- Guides the sliding stem of a vacuum switch and keeps twist off its bellows, which yields at an estimated 0.6°. Allow at most 0.2° of twist or tilt from play.
- Datum: the top of a steel collar, z = 0. The collar's bore is 34 mm, chamfered 0.5 mm at the top, with two opposite notches 5 mm wide and 7 mm deep through its wall.
- A nut clamps the guide from above at z = 2; its thread leaves 40.3 mm.
- Stem: 30 mm round, with two opposite keyways 5 mm wide and 27 mm between floors, in line with the notches. It slides dry at 1.1 m/s and may reach 115 °C.
- A 32 mm shoulder on the stem, at z = −40 when closed, must meet the guide after 12 mm.
- The bellows, 36 mm bore, surrounds everything below z = −13.
- Stray torque: up to 40 N·m.
- 20,000 a year.

Dry sliding on a hot stem suits glass-filled PPS, which bears 115 °C and hardly changes size. The body is moulded with half a degree of draft outside, and narrows from 33.8 mm to about 33.3 mm, clear of the bellows.

Draft in the bore would spoil the guidance, so bore and keys are broached parallel with 0.08 mm of play. The sleeve reaches down to z = −28, where the stem's shoulder should stop, and with the 2 mm flange the guide is 30 mm long. Tilt is then 0.08 / 30, or 0.15°.

The two keys are 4.92 mm wide. With 0.04 mm on each side, about 14 mm off the axis, the stem can twist 0.16° each way. At 40 N·m each key takes some 1,400 N, or 38 MPa on its flank.

Right behind each key a lug, 5.04 mm wide, is pressed into the collar's notch, so there is no second play. The 39.5 mm flange passes the nut's thread.

CAD program (FreeCAD, mm):

```python
"""Guide. Bore and keys are broached parallel: the stem can tilt or twist 0.15 deg, a quarter of what yields the bellows."""

from math import radians, tan
import FreeCAD as App
import Part
from FreeCAD import Vector

EDGE = 0.3
STEM_D = 30
STEM_AF = 27
COLLAR_BORE = 34
GUIDE_H, GUIDE_FLANGE_D, GUIDE_T, GUIDE_FILLET = 28, 39.5, 2, 0.5
GUIDE_PLAY, SLEEVE_PLAY, DRAFT = 0.08, 0.2, 0.5
KEYS, KEY_W = 2, 5
LUG_W = 5
LUG_H = 6.5
LUG_TIGHT = 0.04


def polar(shape, count):
    return [shape.rotated(Vector(0, 0, 0), Vector(0, 0, 1), i * 360 / count) for i in range(count)]


def guide_section(play):
    """The stem's section with play all round: a round bore with two keys."""
    circle = Part.Face(Part.Wire(Part.Circle(Vector(0, 0, 0), Vector(0, 0, 1), (STEM_D + play) / 2).toShape()))
    key = Part.makePlane(KEY_W, KEY_W - play, Vector((STEM_AF + play) / 2, -(KEY_W - play) / 2, 0))
    return circle.cut(polar(key, KEYS))


def guide_body():
    """Its flange lies on the collar at z = 0, and a lug right behind each key sits tight in a notch of the collar."""
    sleeve, flange = (COLLAR_BORE - SLEEVE_PLAY) / 2, GUIDE_FLANGE_D / 2
    body = Part.makeCone(sleeve - GUIDE_H * tan(radians(DRAFT)), sleeve, GUIDE_H, Vector(0, 0, -GUIDE_H))
    body = body.fuse(Part.makeCylinder(flange, GUIDE_T)).removeSplitter()
    corner = [e for e in body.Edges if isinstance(e.Curve, Part.Circle) and abs(e.Curve.Radius - sleeve) < 1e-6]
    body = body.makeFillet(GUIDE_FILLET, corner)
    lug_t = LUG_W + LUG_TIGHT
    lug = Part.makeBox(LUG_W, lug_t, LUG_H, Vector(flange - EDGE - LUG_W, -lug_t / 2, -LUG_H))
    return body.fuse(polar(lug, KEYS)).removeSplitter()


body, bore = guide_body(), guide_section(GUIDE_PLAY)
guide = body.cut(bore.translated(Vector(0, 0, -GUIDE_H)).extrude(Vector(0, 0, 2 * GUIDE_H))).removeSplitter()
bottom = min(guide.Faces, key=lambda f: f.CenterOfMass.z)
rim = [e for w in bottom.Wires if not w.isSame(bottom.OuterWire) for e in w.Edges]
guide = guide.makeChamfer(EDGE, rim)

result = guide
Part.show(result)
```
